- Ties together the upper ends of a lift's four guide posts. Datum: the lift's vertical centre axis and the post tops.
- Posts: 20 mm diameter at (±70, ±158), with M8 threads in their ends. The frame mustn't pull them out of parallel.
- A 196 mm round column moves up and down through the middle.
- A 60 mm square motor, centred at (0, −185), stands 4 mm above the post tops.
- A socket wrench for an M8 nut must reach one below, at about (0, 126).
- A thin cover rests on the frame, held by M4 screws at (±104, ±128). Over each post it has an 18 mm hole, through which a screw's head may stand up.
- If the lift overruns, buffers round the posts push up with 4.8 kN in all.
- A moving plate comes down to 18 mm above the post tops, overrun included.
- One per robot, 300 a year.

A flat plate with a large hole does this job, so I laser-cut it from 8 mm S235, tap the four M4 holes in a jig and zinc-plate it. It measures 240 × 356 mm.

The central hole is 201 mm, which gives the column 2.5 mm all round and leaves 19.5 mm of plate at each side. A 76 mm wide notch in the front end clears the motor by 8 mm on either side. The rear has the same notch, with a 26 mm hole in its floor, so the wrench has a free way down to the nut.

The post holes are 10 mm for M8 screws. The frame floats on the posts until the guides have found their own line, and is then screwed down. Close holes would force the posts to the frame's errors and bind the lift.

On an overrun each buffer pushes with 1.2 kN right beside a post's screw, so the plate hardly bends.

The model, in build123d:

```python
"""Tie frame."""

import math
from functools import cache
from build123d import *

COLUMN_D = 196
GUIDE_X = 70
GUIDE_Y = 158
BED_W = 236
BED_L = 356
NOTCH_W = 76
NOTCH_Y = 125
TIE_T = 8
TIE_SCREWS = (104, 128)
TIE_HOLE = 10
SOCKET_ROOM = 26
HANGING = (Align.CENTER, Align.CENTER, Align.MAX)


def four(x, y):
    return [(x, y), (-x, y), (-x, -y), (x, -y)]


def outline(corners, plane=Plane.XY):
    """A face through corners (u, v), or (u, v, radius) where the corner is round."""
    runs = []
    for before, corner, after in zip([corners[-1], *corners], corners, [*corners[1:], corners[0]]):
        p, radius = Vector(*corner[:2]), corner[2] if len(corner) > 2 else 0
        a, b = (Vector(*before[:2]) - p).normalized(), (Vector(*after[:2]) - p).normalized()
        half = math.radians(a.get_angle(b)) / 2
        reach = radius / math.tan(half)
        runs.append([p + a * reach, p + (a + b).normalized() * (radius / math.sin(half) - radius), p + b * reach] if radius else [p])
    edges = []
    for run, following in zip(runs, [*runs[1:], runs[0]]):
        edges += [Edge.make_three_point_arc(*run)] if len(run) == 3 else []
        edges += [Edge.make_line(run[-1], following[0])] if (run[-1] - following[0]).length > 1e-6 else []
    face = Face(Wire(edges))
    return plane * (face if face.normal_at().Z > 0 else -face)


def drill(points, d, plane=Plane.XY, depth=None):
    """Plain holes into the plane, from its z side; through all if no depth is given."""
    with Locations(*[plane * Pos(*p) for p in points]):
        Cylinder(d / 2, depth or 1000, align=HANGING if depth else Align.CENTER, mode=Mode.SUBTRACT)


GUIDES = four(GUIDE_X, GUIDE_Y)


def notched(x, y, notch_y):
    """An outline with a notch in each end."""
    half = [(x, -y + 40, 12), (x - 22, -y, 12), (NOTCH_W / 2, -y, 6), (NOTCH_W / 2, -notch_y, 8)]
    end = [(-a, b, r) for a, b, r in half] + half[::-1]
    return outline(end + [(-a, -b, r) for a, b, r in end])


@cache
def make_tie_frame():
    with BuildPart() as frame:
        extrude(notched(BED_W / 2 + 2, BED_L / 2, NOTCH_Y), TIE_T)
        drill([(0, 0)], COLUMN_D + 5)
        drill([(0, NOTCH_Y)], SOCKET_ROOM)
        drill(GUIDES, TIE_HOLE)
        drill(four(*TIE_SCREWS), 4)  # M4
    return frame.part


result = make_tie_frame()
```
